The trip current of a thermal relay is set by limiting how far a slide may move. This part sets that limit. Heights are from the slide's floor, positions from the part's axis.

- Floor: a bearing hole 3.2 diameter, 1.3 deep.
- The slide is 1.5 thick and has an opening round the axis. Its flat stop face stands 4.6 from the axis, at heights 1.5 to 3.3, and moves toward it.
- Allowed slide travel: about 0.2 at one end of a 150° scale and 1.8 at the other, changing evenly. Further turning range is needed for calibration.
- Lid: underside at 6.5, 2 thick, hole 6.2.
- An O-ring, 6 inside and 2 thick, under the lid must hold the setting by friction.
- Above the lid a dial with a 6 mm bore is bonded on, from 8.8 to 11.8. Before that, a screwdriver turns the part.
- The nearest wall is 6.2 from the axis.
- 20,000 a year, at up to 70 °C.

An even change over 150° with turning range to spare calls for a snail cam, and moulding in glass-filled PBT gives cam, bearings and spindle in one piece.

The snail is built from three arcs of 4.6, 3.6 and 2.6 mm radius, with their centres offset so that the reach falls 1 mm in each quarter turn. Against the flat stop face it reaches 4.42 mm at one end of the scale and 2.78 mm at the other. The slide may thus travel 0.18 to 1.82 mm. The curve covers three quarters of a turn, which leaves about 120° for calibration.

The snail lies between heights 1.7 and 3.6, just above the slide. A 3 mm pin below it turns in the floor. A 10.6 mm flange above it squeezes the O-ring from 2 to 1.55 mm against the lid, and that friction holds the setting.

The 6 mm spindle rises through the lid to 11.8, with a 1.2 × 3.8 mm screwdriver slot in its end.

CAD program (build123d, mm):

```python
"""Setting cam. A snail that falls evenly over three quarters of a turn: the scale takes 150 degrees, the rest is for calibration.
With the lid on and the relay's bimetal strips at their tripping heat, it is turned by its slot until the relay trips."""

from math import sqrt
from build123d import *

DRAFT = 0.5
PLAY = 0.2
LID_T = 2
CASE_H = 90.5
SLIDE_Z = 84
SLIDE_T = 1.5
PEG_D = 3
DIAL_D = 6
DIAL_RING = 1.55
DIAL_Z, DIAL_SOCKET = CASE_H + LID_T + 0.3, 3
CAM_R = 3.6
CAM_STEP = 1
CAM_TOP = 3.6
CAM_PIVOT = 1.3
CAM_FLANGE = 10.6
MIDDLE = [(0, 0)]


def boss(size, z0, z1, at=MIDDLE, r=0, end_r=0, draft=DRAFT, sides=0, mode=Mode.ADD):
    """A drafted extrusion that narrows from z0 to z1. size: a diameter, (width, height) or (x0, x1, y0, y1).
    r rounds its corners, end_r the edges at z1."""
    with BuildSketch(Plane.XY.offset(z0)) as plan:
        with Locations(*at):
            if sides:
                RegularPolygon(size / 2, sides, major_radius=False)
            elif not isinstance(size, tuple):
                Circle(size / 2)
            elif len(size) == 2:
                Rectangle(*size)
            else:
                with Locations((size[0], size[2])):
                    Rectangle(size[1] - size[0], size[3] - size[2], align=Align.MIN)
        if r:
            fillet(plan.vertices(), r)
    solid = extrude(plan.sketch, abs(z1 - z0), taper=draft, mode=Mode.PRIVATE)
    if end_r:
        solid = Compound([s.fillet(end_r, s.edges().group_by(Axis.Z)[-1]) for s in solid.solids()])
    add(solid if z1 > z0 else solid.mirror(Plane.XY.offset(z0)), mode=mode)


def pocket(size, z0, z1, at=MIDDLE, **how):
    boss(size, z0, z1, at, mode=Mode.SUBTRACT, **how)


def slab(size, z0, z1, at=MIDDLE, **how):
    boss(size, z0, z1, at, draft=0, **how)


high, top = CASE_H - SLIDE_Z - DIAL_RING, DIAL_Z + DIAL_SOCKET - SLIDE_Z
with BuildPart() as p:
    with BuildSketch(Plane.XY.offset(CAM_TOP)):
        with BuildLine():
            arcs = [CenterArc(Vector(0, -CAM_STEP / sqrt(2)).rotate(Axis.Z, 90 * k), CAM_R - k * CAM_STEP, 90 * k - 45, 90) for k in (-1, 0, 1)]
            Line(arcs[-1] @ 1, arcs[0] @ 0)
        make_face()
    extrude(amount=CAM_TOP - SLIDE_T - PLAY, dir=(0, 0, -1))
    slab(PEG_D, -CAM_PIVOT, CAM_TOP)
    slab(CAM_FLANGE, CAM_TOP, high)
    boss(DIAL_D, high, top)
    pocket((1.2, 3.8), top, high)

result = p.part
```
